Both ends of a conveyor roller need a seat for the bearing and its seal ring, four per unit and 800 a year.

Datum: the roller's end face, depth inward. The roller's tube is 113 mm outside, starts 2 mm deep and is bored 107 mm down to 41. The bearing is a 6009 (45 × 75 × 16), lying from 18 to 34 deep. Its outer ring turns with the roller and must not creep. A seal ring, 80 mm in diameter and 17 long, is pressed in ahead of it, flush with the face, and must not touch the bearing.

Each bearing carries 573 N at up to 440 rpm. Worn bearings are driven out from the roller's far end, pushing the seal ring ahead, so leave a way to the outer ring from behind. A tread is cast round the finished core, so this part stays in for life.

Since the part stays in for life, it is a press fit: 107.1 mm outside in a 107 mm bore, with a tapered lead-in. A flange 2 mm thick, 113 mm in diameter like the tube, stops it at the right depth without measuring.

The bore steps inward from the face: 80 mm for the seal ring, 74.99 for the bearing, then 69. The first step lies 17 mm deep, so the seal ring seats there and stays 1 mm off the bearing. The last, at 34, is the bearing's ledge. It is 3 mm high, which by itself bares too little of the outer ring for a drift from behind: a 6009's outer ring, recessed for its seals, is about 67.8 mm inside at the face, so only 0.6 mm of it shows within the 69 mm bore. So the ledge has two opposite notches, cut right through it out to 73 mm in diameter; they bare 2.6 mm, and blows in each by turns drive the bearing out square. A 20 mm end mill plunged from behind makes each notch, nearly 14 mm wide at the 69 mm bore, and stays 1 mm inside the bearing's seat.

The outer ring turns under a steady load, which would make a loose ring creep; hence the bore 0.01 mm under size. About 16 mm of wall round the bearing keeps that bore round when the part is pressed in.

S355 turned from heavy tube wastes less than solid bar.

The model, in FreeCAD:

```python
"""Bearing housing."""

import FreeCAD as App
import Part
from FreeCAD import Vector

SHELL_D = 113
HOUSING_D, HOUSING_L, HOUSING_PRESS, FLANGE_T = 107, 39, 0.1, 2  # the flange seats on the shell's end
LEAD_IN, LEAD_IN_L = 0.5, 1.5  # for the press fit in the tube
BEARING_D = 75
BEARING_W = 16
BEARING_AT = 18
LEDGE_D = 69
NOTCH_D, NOTCH_MILL_D = 73, 20  # two notches through the ledge let a drift reach the outer ring
BEARING_HOLE_D = BEARING_D - 0.01  # grips the turning outer ring
RING_D = 80
AXIAL_GAP = 1
RING_L = BEARING_AT - AXIAL_GAP
CHAMFER = 1

outside = HOUSING_D + HOUSING_PRESS
edge = CHAMFER / 2
ledge_z = BEARING_AT + BEARING_W

# Half section as (radius, z), up the outside and down the bore
section = [
    (RING_D / 2 + edge, 0),
    (SHELL_D / 2, 0),
    (SHELL_D / 2, FLANGE_T),
    (outside / 2, FLANGE_T),
    (outside / 2, HOUSING_L - LEAD_IN_L),
    (outside / 2 - LEAD_IN, HOUSING_L),
    (LEDGE_D / 2, HOUSING_L),
    (LEDGE_D / 2, ledge_z),
    (BEARING_HOLE_D / 2, ledge_z),
    (BEARING_HOLE_D / 2, RING_L + edge),
    (BEARING_HOLE_D / 2 + edge, RING_L),
    (RING_D / 2, RING_L),
    (RING_D / 2, edge),
]
points = [Vector(r, 0, z) for r, z in section]
profile = Part.Face(Part.makePolygon(points + points[:1]))
housing = profile.revolve(Vector(0, 0, 0), Vector(0, 0, 1), 360)

# The mill runs out into the bearing's bore without touching it
notch_y = (NOTCH_D - NOTCH_MILL_D) / 2
for y in (-notch_y, notch_y):
    housing = housing.cut(Part.makeCylinder(NOTCH_MILL_D / 2, HOUSING_L, Vector(0, y, BEARING_AT)))

result = housing
Part.show(result)
```
